The steering axis of a mower's front wheel. It stands on the fork's crown and turns in two ball bearings. Heights are from the crown's top, in mm.
- Crown: 4 mm steel plate with a 14.2 hole.
- Shim ring, 17 bore, at 3 to 5.
- Bearings, 17 bore and 12 wide, at 5 to 17 and 23 to 35, with a spacer between; another shim ring at 35 to 37. All must be clamped.
- A 3 thick gear at 37 to 40 turns with the stem and drives an angle sensor.
- The steering motor's 8 mm shaft comes down to 33. Its 3 x 14 cross pin at 42 brings 7 N m at most. The shaft must not load the bearings.
- The motor's mounting plate starts at 46.
- A knock of 350 N acts at the axle, 135 below the crown.
- 1,500 a year, outdoors.

Bending governs. At the lower bearing's middle, 11 above the crown, the knock gives 350 × 146 = 51 N m, and a solid 17 mm section bears 106 MPa. S235 holds that and welds well to the crown.

I turn it from bar. A 14 mm spigot centres it in the crown, and a collar 24 across and 3 high gives the weld its edge and the first shim its seat. The top carries an M17 x 1 thread for a 5 mm slotted nut, which clamps bearings, shims and gear together. It ends at 45, 1 below the motor's plate. A flat, 7 from the axis, turns the gear.

The motor's shaft floats in an 8.5 bore, 14 deep, and its pin drives in a 3.1 slot. Along the slot, 0.25 of misalignment doesn't reach the bearings. Across it the pin has only 0.05 each way, so the motor's plate must be bolted down last, after the fork has been swung from lock to lock to centre the shaft. Any offset left there lets one end of the pin drive alone, and 7 N m at 7 mm is 1 kN sideways: the bearings aren't wholly spared. The upper one then carries 1000 × 31 / 18 = 1.7 kN, or 4.6 with the knock; a 6203, which has this bore and width, bears 4.75 at rest. Paint is kept off the seats and the thread.

The model, in CadQuery:

```python
"""Fork stem. Welded into the fork's crown. A nut clamps the gear on its flat; the motor's shaft floats in the bore and drives by its cross pin in the slot."""

import cadquery as cq

FORK_TOP_Z = 260
STEM_D = 17
STEM_TOP_Z = 305
STEM_WASHER_T = 2
BEARING_W = 12
BEARING_Z = (265, 283)
GEAR_Z = BEARING_Z[1] + BEARING_W + STEM_WASHER_T
STEM_FLAT = 7
DRIVE_PIN_D = 3

STEM_COLLAR = BEARING_Z[0] - STEM_WASHER_T - FORK_TOP_Z
STEM_L, STEM_BORE, STEM_BORE_D, STEM_FLAT_Z = STEM_TOP_Z - FORK_TOP_Z, 14, 8.5, GEAR_Z - FORK_TOP_Z - 0.3
STEM_SLOT = (DRIVE_PIN_D + 0.1, 5.5)
STEM = [(6.5, -3), (7, -2.5), (7, 0), (12, 0), (12, STEM_COLLAR), (STEM_D / 2, STEM_COLLAR), (STEM_D / 2, STEM_L - 0.6), (STEM_D / 2 - 0.6, STEM_L)]

width, depth = STEM_SLOT
stem = (
    cq.Workplane("XZ")
    .polyline([(0, STEM[0][1]), *STEM, (0, STEM_L)])
    .close()
    .revolve(360, (0, 0), (0, 1))
)
bore = cq.Workplane("XY", origin=(0, 0, STEM_L)).circle(STEM_BORE_D / 2).extrude(-STEM_BORE)
flat = cq.Workplane("XY", origin=(STEM_FLAT + 5, 0, STEM_FLAT_Z)).rect(10, 20).extrude(STEM_L - STEM_FLAT_Z)
slot = cq.Workplane("XY", origin=(0, 0, STEM_L)).rect(width, 20).extrude(-depth)

result = stem.cut(bore).cut(flat).cut(slot)
```
